Design the spindle that carries a speedometer's pointer, 20,000 a year; it turns through 274° with only 0.44 N mm to move it, so friction must be small, and it lives with vibration for years. Distances run forward from the top of a hard steel ball on which its rear end stands: a brass bearing of 1.5 mm bore from 0.1 to 3.0 mm, which spins together with the ball at up to 2,000 rpm; two brass hubs of 2.0 mm bore, fitted from opposite ends and gripping from 3.7 to 7.9 and from 8.7 to 12.9 mm, which must keep those places; a second 1.5 mm bearing from 13.9 to 19.7 mm, passed over the front end afterwards, whose rear face limits end play to 0.25 mm; and a nylon pointer with a 1.02 mm bore from 20.6 to 24.3 mm.

Friction torque grows with journal diameter, so both journals are only 1.4 mm, with 0.1 mm of play. The rear end narrows to 0.9 mm where it stands on the ball. Stainless 420 is hardened, because a soft end would flatten there under vibration and wear on the spinning ball.

Between the journals the shaft thickens to 2.02 mm, which grips the hubs by 0.02 mm. A collar of 2.8 mm, from 7.9 to 8.7 mm, stops one hub from each side, so neither place depends on the press operator. The front seat ends in a shoulder at 13.65 mm, 0.25 mm short of the bearing.

The front bearing goes on after both hubs, over the tip, so the tip must pass a 1.5 mm hole. It is 1.1 mm thick and knurled to bite into the pointer's bore.

The blank is turned from 3 mm bar on a sliding-head lathe, which makes about 1 g of chips. Cold forming from wire would save most of them, but the section falls by 52% from seat to journal at both ends and by another 38% at the tip, where an open die takes off only about a third at a blow. The tip is knurled while soft; the seats and journals are ground after hardening, which restores size and finish.

The model, in OpenSCAD:

```openscad
// Spindle. z runs forward, and the top of the ball lies at PIVOT_Z = 24.1, not at 0.
// Ground up to the staff, the thin tip that is knurled inside the pointer and passes through the front bearing.

$fn = 96;

POINTER_Z = 47.2;
POINTER_T = 1.2;
TIGHT = 0.02;
CHAMFER = 0.2;
BRIDGE_Z = 40;
INPUT_FLOAT = 0.1;
SEAT_Z = 16.4;
MAGNET_H = 8;
WAVE_GAP = 0.7;
FIELD_T = 0.8;
COMPENSATOR_T = 0.8;
CUP_T = 0.4;
CUP_Z = 28.5;
MAGNET_Z = SEAT_Z + FIELD_T + WAVE_GAP;
COMPENSATOR_Z = MAGNET_Z + MAGNET_H;
NOSE_Z = COMPENSATOR_Z + COMPENSATOR_T;
PIVOT_BUSH_L = 2.5;
SPINDLE_D = 2;
SPINDLE_COLLAR_D = 2.8;
STAFF_D = 1.1;
PIVOT_D = 1.4;
PIVOT_L = 3.2;
POINT_L = 0.5;
END_PLAY = 0.2;
COLLET_L = 3.5;
COLLET_HEAD_H = 0.3;
ARM_Z = 33.5;
BEARING_FLANGE_H = 0.8;
REGULATOR_T = 0.5;
PIVOT_Z = NOSE_Z - PIVOT_BUSH_L - 0.1;
SPINDLE_TOP = POINTER_Z + POINTER_T;
BEARING_Z = BRIDGE_Z - REGULATOR_T - WAVE_GAP - BEARING_FLANGE_H;
SEAT_D = SPINDLE_D + TIGHT;
SEAT_TOP = BEARING_Z - END_PLAY - INPUT_FLOAT / 2;
SPINDLE_COLLAR_Z = [CUP_Z + COLLET_L, ARM_Z - CUP_T - COLLET_HEAD_H];
SPINDLE_PROFILE = [
    [PIVOT_D - POINT_L, PIVOT_Z],
    [PIVOT_D, PIVOT_Z + POINT_L],
    [PIVOT_D, PIVOT_Z + PIVOT_L],
    [SEAT_D, PIVOT_Z + PIVOT_L + POINT_L],
    [SEAT_D, SPINDLE_COLLAR_Z[0]],
    for (z = SPINDLE_COLLAR_Z) [SPINDLE_COLLAR_D, z],
    [SEAT_D, SPINDLE_COLLAR_Z[1]],
    [SEAT_D, SEAT_TOP - CHAMFER],
    [SEAT_D - CHAMFER / 2, SEAT_TOP],
    [PIVOT_D, SEAT_TOP],
    [PIVOT_D, BRIDGE_Z],
    [STAFF_D, BRIDGE_Z + POINT_L]
];

// A round piece from the corners of its section: [diameter, z].
module turned(profile) {
    rotate_extrude()
        polygon([for (p = profile) [p[0] / 2, p[1]]]);
}

turned([[0, PIVOT_Z], each SPINDLE_PROFILE, [STAFF_D, SPINDLE_TOP], [0, SPINDLE_TOP]]);
```
